This is the main block of a pocket push-along toy rover. It gives the toy its solid feel and carries everything else. Datum: on its underside, midway between the toy's axles, x forward, y left, z up.

- Below: a metal frame covers x -20.5 to 25, 19 wide. Two 2.2 mm wood screws come up at x 14.5 and -10.5, reaching 11.3 deep. A 4.8 mm boss, 1 high, locates at x 14.5.
- A moving 4.6 mm pin rises to z 4.5 at the centre.
- Tyre tops, at y 12.4 to 18.8 each side, rise to z -1.
- On top: an antenna stem 3.1 × 11 at (-24.5, -7.5); a beacon stem 5 × 9.2 at (-22.8, 0); at (15, -3) a swivel bush with a 3.1 × 1.2 sleeve and a 7 mm flange, and a 2.2 mm screw reaching 14.5 deep.
- Room: 80 long, 50 wide, 38 high.
- Loads: 100 N on the roof, 255 N pull on the swivel screw, a 0.91 m drop.
- 20,000 a year, at low tooling cost.

Solid beech gives the weight in the hand and holds wood screws, and it needs no mould. The block is 64.4 × 34 × 28.5 mm. Its sloping nose and tail start as two bevelled saw cuts, and the sides rise upright for 4 mm, then curve in to a flat roof 56 × 28.2 mm. Edges are rounded 0.6 mm for small hands and for the paint.

The underside stays flat, because the tyres stop 1 mm short of it. All holes are upright, so the router works from two sides only. One 3.2 mm bit serves antenna and bush, and one 5.1 mm bit serves beacon and locating boss. The pin gets a hole 6 mm wide and 5.5 deep, which leaves 1 mm above it.

The front screw's pilot from below and the swivel's from above end at the same level. Standing 3 mm apart, they keep 1.4 mm of wood between them. A spot face 0.2 mm deep seats the bush's flange.

CAD program (CadQuery, mm):

```python
"""Body."""

from math import radians, tan
import cadquery as cq

BODY_W = 34
BODY_H = 28.5
ROOF_W = 28.2
NOSE_X = 31.5
NOSE_H = 9.5  # of the nose's crease
SIDE_UPRIGHT = 4  # above this the sides curve in toward the roof
ROOF_FRONT = 26
ROOF_REAR = -30
KEEL_REAR = -20.8
TAIL_DROP = 5
FACET_ANGLE = 30  # of the chin and the tail's chamfer, from upright
KEEL_FRONT = NOSE_X - NOSE_H * tan(radians(FACET_ANGLE))
TAIL_X = ROOF_REAR - TAIL_DROP * tan(radians(FACET_ANGLE))
EDGE_R = 0.6
BODY_SCREW_XS = (14.5, -10.5)
PILOT_D, PILOT_DEPTH = 1.6, 13
SOCKET_D = 5.1  # one bit bores for the dome and the chassis' spigot
REGISTER_DEPTH = 1.5  # takes the chassis' spigot
PIN_ROOM_D, PIN_ROOM_DEPTH = 6, 5.5  # the carrier's guide pin rises into it
STEM_HOLE_D = 3.2  # one bit bores for the antenna and the swivel's bush
SWIVEL_X, SWIVEL_Y = 15, -3
FLANGE_SEAT_D, FLANGE_SEAT_DEPTH = 7.3, 0.2  # a spot face in the roof, under the bracket
BUSH_HOLE_DEPTH, SWIVEL_PILOT_DEPTH = 1.8, 15.5
BEACON_X = -22.8
DOME_HOLE_DEPTH = 10
ANTENNA_X, ANTENNA_Y = -24.5, -7.5
STEM_HOLE_DEPTH = 12

section = (
    cq.Workplane("YZ")
    .lineTo(BODY_W / 2, 0)
    .lineTo(BODY_W / 2, SIDE_UPRIGHT)
    .tangentArcPoint((ROOF_W / 2, BODY_H), relative=False)
    .lineTo(0, BODY_H)
    .mirrorY()
    .extrude(2 * NOSE_X, both=True)
)
body = (
    cq.Workplane("XZ")
    .polyline([(KEEL_REAR, 0), (KEEL_FRONT, 0), (NOSE_X, NOSE_H), (ROOF_FRONT, BODY_H), (ROOF_REAR, BODY_H), (TAIL_X, BODY_H - TAIL_DROP)])
    .close()
    .extrude(BODY_W, both=True)
    .intersect(section)
)
# All edges but the seams where the sides begin to curve
body = body.edges().filter(lambda e: abs(e.Center().z - SIDE_UPRIGHT) > 1e-3).fillet(EDGE_R)

# Roof: the swivel's bush and screw, beacon, antenna
body = (
    body.copyWorkplane(cq.Workplane("XY", origin=(0, 0, BODY_H)))
    .pushPoints([(SWIVEL_X, SWIVEL_Y)])
    .cboreHole(PILOT_D, STEM_HOLE_D, BUSH_HOLE_DEPTH, SWIVEL_PILOT_DEPTH)
    .pushPoints([(SWIVEL_X, SWIVEL_Y)])
    .hole(FLANGE_SEAT_D, FLANGE_SEAT_DEPTH)
    .pushPoints([(BEACON_X, 0)])
    .hole(SOCKET_D, DOME_HOLE_DEPTH)
    .pushPoints([(ANTENNA_X, ANTENNA_Y)])
    .hole(STEM_HOLE_D, STEM_HOLE_DEPTH)
)

# Underside: pilots for the screws, the register round the front one, and room for the guide pin
body = (
    body.copyWorkplane(cq.Workplane("XY"))
    .pushPoints([(x, 0) for x in BODY_SCREW_XS])
    .circle(PILOT_D / 2)
    .cutBlind(PILOT_DEPTH)
    .pushPoints([(BODY_SCREW_XS[0], 0)])
    .circle(SOCKET_D / 2)
    .cutBlind(REGISTER_DEPTH)
    .pushPoints([(0, 0)])
    .circle(PIN_ROOM_D / 2)
    .cutBlind(PIN_ROOM_DEPTH)
)

result = body
```
